A hand-worked valve needs firm ends to its quarter turn, and they must stay in place when the lever is taken off. This part turns with the stem and meets a fixed pin. We build 20,000 valves a year, one in each.

Datum: the stem's axis, at the shoulder where the part rests.

- Stem: 8.95 mm square, its corners turned to 11.5.
- Pin: 4 mm in diameter, 11.4 from the axis, standing up to 2.3 above the shoulder. At the start it lies on the +X side; the stem then turns 90 degrees anticlockwise, seen from above.
- The body's top face is 0.2 below the shoulder.
- Above, a 1.1 mm clip sits in a groove whose upper side is 3.85 above the shoulder.

The operator can put 18 N m on the stem at either end, which is 1.6 kN at the pin. Total play should stay within 2 degrees. The place is open to wash-down water.

A flat part with two stop faces suits a two-station press tool. It is pierced and blanked from 2.5 mm C45 strip, then hardened to take the pin's blows, tumbled and zinc plated. At 2.5 it covers the pin's full height and leaves 0.25 under the clip for scatter and bow.

The rim has a radius of 13, so it reaches past the pin's centre at 11.4. A little over a quarter of it is cut back to 9, which clears the pin's inner side by 0.4. The two ends of the cut-away are offset by 2 mm, the pin's radius, so the travel is 90 degrees and not less.

The hole is 9.05 square with 0.8 corner radii. On the stem it turns 0.8 degrees each way, 1.6 in all. The web from the hole's corners to the cut-back rim is 2.9, more than the strip's thickness, so it can be pierced cleanly. The outer corners are rounded by 0.8.

The model, in CadQuery:

```python
"""Stop washer."""

import math

import cadquery as cq

STOP_T, STOP_R, STOP_CUT_R, STOP_CORNER = 2.5, 13, 9, 0.8
PIN_D = 4
SQUARE = 9
STOP_HOLE = SQUARE + 0.05

pin_r = PIN_D / 2
outer_end = math.sqrt(STOP_R**2 - pin_r**2)
inner_end = math.sqrt(STOP_CUT_R**2 - pin_r**2)
diagonal = math.sqrt(0.5)

washer = (
    cq.Workplane("XY")
    .moveTo(-pin_r, -outer_end)
    .threePointArc((-STOP_R * diagonal, STOP_R * diagonal), (outer_end, pin_r))
    .lineTo(inner_end, pin_r)  # each end of the cut-away meets the pin
    .threePointArc((STOP_CUT_R * diagonal, -STOP_CUT_R * diagonal), (-pin_r, -inner_end))
    .close()
    .extrude(STOP_T)
    .edges("|Z")
    .fillet(STOP_CORNER)
)

square_hole = (
    cq.Workplane("XY")
    .rect(STOP_HOLE, STOP_HOLE)
    .extrude(STOP_T)
    .edges("|Z")
    .fillet(STOP_CORNER)
)

result = washer.cut(square_hole)
```
